A cart's 490 kg battery tray rolls between rails, and this hanger holds one side's pair of rails under the frame. The frame's underside is 342 mm above the floor. The rails, 25 mm wide, lie against one upright face of the hanger, from 50 to 80 and from 121 to 151 mm above the floor, and nothing may reach lower than 45. It carries about 1.8 kN downward through the rails, and up to 0.8 kN sideways, square to that face and 100 mm above the floor, when the cart stops hard. 400 are needed each year, for an indoor floor with dust and chips.

The sideways push decides the section, as it acts 242 mm below the weld: 0.8 kN x 242 mm = 194 Nm. Flat bar of 60 x 20 mm, bent across its thickness, has 4,000 mm³ and bears 48 MPa. It gives about 0.5 mm. The weight of the tray hardly counts: 1.8 kN in the middle of the rail, 22.5 mm from the bar's centre, adds some 12 MPa.

The 60 mm face gives each rail a good length of weld. The bar is 292 mm long, from the frame down to the lower rail's underside, so it supports both rails over their full height and ends 5 mm above the limit.

Mild steel S235 is enough and welds easily. Two square saw cuts finish the part; it has no holes.

CAD program (CadQuery, mm):

```python
"""Rail strap."""

import cadquery as cq

T8 = 7.94
HEIGHT = 450
DECK_Z = HEIGHT - T8
BEAM_H = 100
GRID_Z = DECK_Z - BEAM_H
FLOOR_CLEAR = 50
STRAP_W = 60
STRAP_T = 20

result = (
    cq.Workplane("XY")
    .workplane(offset=FLOOR_CLEAR)
    .box(STRAP_T, STRAP_W, GRID_Z - FLOOR_CLEAR, centered=(True, True, False))
)
```
